In a spraying drone the battery rides on top of the plastic tank. Design the support between them. Origin at its centre, x along the battery.

The battery is 190 x 152 x 65 mm and weighs 4.2 kg; at full thrust it presses with 74 N when the tank is full, and with 128 N when it is empty. It rests on two stick-on pads, 136 x 50 x 6 mm, centred at y = ±38, and a separate strap on the tank holds it down. The tank offers four M4 inserts at x = ±78, y = ±47, whose collars are 9.4 mm across and stand 1.5 mm above its surface. The tank shrinks unevenly, so the distance between two inserts may be out by 2.3 mm either way. Washers 12 mm across go under the screw heads.

There is room to x = 100 at the tank's raised end, and to y = ±82 between the strap's anchors. Expect water and chemicals. 600 a year.

Four supports and two long pads suit a plain flat plate. I rout it from 2 mm phenolic laminate sheet, which shrugs off water and needs no tool of its own at 600 a year.

It measures 192 x 130 mm. That is long and wide enough for both pads and leaves 17 mm to the strap's anchors on each side. The corners are rounded to 4 mm.

The tank's shrinkage decides the holes. At 6.5 mm they give an M4 screw 1.25 mm each way, so two holes together take 2.5 mm of error, against the 2.3 mm expected. The 12 mm washers still cover them, and stand 4 mm clear of the pads.

The plate sits on the insert collars, 1.5 mm above the tank. If it sags under a hard pull-up it comes to rest on the tank. Sixteen slots, 26 x 6 mm, take out about a tenth of its weight.

The part in FreeCAD (millimetres):

```python
"""Battery tray. The origin is at the centre of its underside."""

import FreeCAD as App
import Part
from FreeCAD import Vector


def corners(x, y):
    return [(x, y), (-x, y), (-x, -y), (x, -y)]


def slot(x, y, length, width, height):
    """A round-ended slot along y, centred on (x, y)."""
    r = width / 2
    h = length / 2 - r
    a, b = Vector(x + r, y - h, 0), Vector(x + r, y + h, 0)
    c, d = Vector(x - r, y + h, 0), Vector(x - r, y - h, 0)
    outline = Part.Wire([
        Part.LineSegment(a, b).toShape(),
        Part.Arc(b, Vector(x, y + h + r, 0), c).toShape(),
        Part.LineSegment(c, d).toShape(),
        Part.Arc(d, Vector(x, y - h - r, 0), a).toShape(),
    ])
    return Part.Face(outline).extrude(Vector(0, 0, height))


PLATE_ROUND = 4
FLOAT_HOLE = 6.5
TRAY_T, TRAY_L, TRAY_W, TRAY_SCREWS = 2, 192, 130, corners(78, 47)
TRAY_SLOTS, TRAY_SLOT = [(x, y) for x in range(-70, 71, 20) for y in (-17, 17)], (26, 6)

tray = Part.makeBox(TRAY_L, TRAY_W, TRAY_T, Vector(-TRAY_L / 2, -TRAY_W / 2, 0))
tray = tray.makeFillet(PLATE_ROUND, [e for e in tray.Edges if e.BoundBox.ZLength > TRAY_T / 2])

cuts = [slot(x, y, *TRAY_SLOT, TRAY_T) for x, y in TRAY_SLOTS]
cuts += [Part.makeCylinder(FLOAT_HOLE / 2, TRAY_T, Vector(x, y, 0)) for x, y in TRAY_SCREWS]
tray = tray.cut(cuts)

result = tray
Part.show(result)
```
